A gas-loaded cylinder balances the weight of a robot's arm. Its lower end rocks on this pin in a cast iron bracket.

- Bracket: two lugs, each 24 mm thick, 124 mm apart inside and 172 mm over their outer faces, reamed in line to 40 mm. The faces are left as cast, and painted.
- Cylinder eye: 123 mm wide, bushed, 40.04 mm bore, centred between the lugs.
- The pull is square to the pin, 45 to 65 kN, and varies with each arm movement.
- Nothing pushes the pin endways except vibration.
- It goes in from one side, and must come out again when the cylinder is changed.
- Oil mist and some moisture.
- One per robot, 200 robots a year.

Bending decides the steel. Each lug takes half of 65 kN, and the eye's load acts about 43 mm inside it, so the pin sees 1.4 kN m. At 40 mm diameter that is 224 N/mm². Mild steel this thick yields at about 225, which leaves nothing for a load that varies all day, so the pin is 42CrMo4. Shear is small, 26 N/mm².

The shank is turned to 39.96 mm and slides into the reamed lugs by hand. With no endways load, a 52 mm head, 6 mm thick, holds one end and a standard circlip the other. The groove starts 174.5 mm from the head, 2.5 mm more than the lugs' nominal width. The faces are as cast, and an iron casting this wide can come out 2 mm over size. With the usual 0.2 mm to spare, such a bracket would cover the groove by 1.8 mm, and the clip couldn't go in. The last half millimetre is for the paint. The extra endways play does no harm. Beyond the groove nearly 5 mm of shank backs the clip.

A chamfer leads the pin through three bores. Blackening gives light rust protection without changing the fit.

CAD program (FreeCAD, mm):

```python
"""Foot pin."""

import FreeCAD as App
import Part
from FreeCAD import Vector

LEAD = 1
SLIP = 0.04  # comes off a shaft in a reamed or ground bore
FOOT_PIN = 40
FOOT_HEAD = (52, 6)
FOOT_LUG_Y = (62, 86)
CIRCLIP = {40: (37.5, 1.75)}  # DIN 471: groove, thickness
FOOT_GRIP = 2 * FOOT_LUG_Y[1] + 2.5  # the lugs' faces are as cast and painted, and can come out 2 wider


def cylinder(d, start, end):
    return Part.makeCylinder(d / 2, end - start, Vector(0, 0, start))


def clevis_pin(d, head, grip):
    """z = 0 under its head, with a lead-in at its lower end."""
    groove, wide = CIRCLIP[d]
    shank = d - SLIP
    tip, groove_low = -grip - wide - 5, -grip - wide - 0.1
    lead_in = Part.makeCone(shank / 2 - LEAD, shank / 2, LEAD, Vector(0, 0, tip))
    crown = Part.makeCone(head[0] / 2, head[0] / 2 - LEAD, LEAD, Vector(0, 0, head[1] - LEAD))
    return lead_in.multiFuse([
        cylinder(shank, tip + LEAD, groove_low),
        cylinder(groove, groove_low, -grip),
        cylinder(shank, -grip, 0),
        cylinder(head[0], 0, head[1] - LEAD),
        crown,
    ]).removeSplitter()


result = clevis_pin(FOOT_PIN, FOOT_HEAD, FOOT_GRIP)
Part.show(result)
```
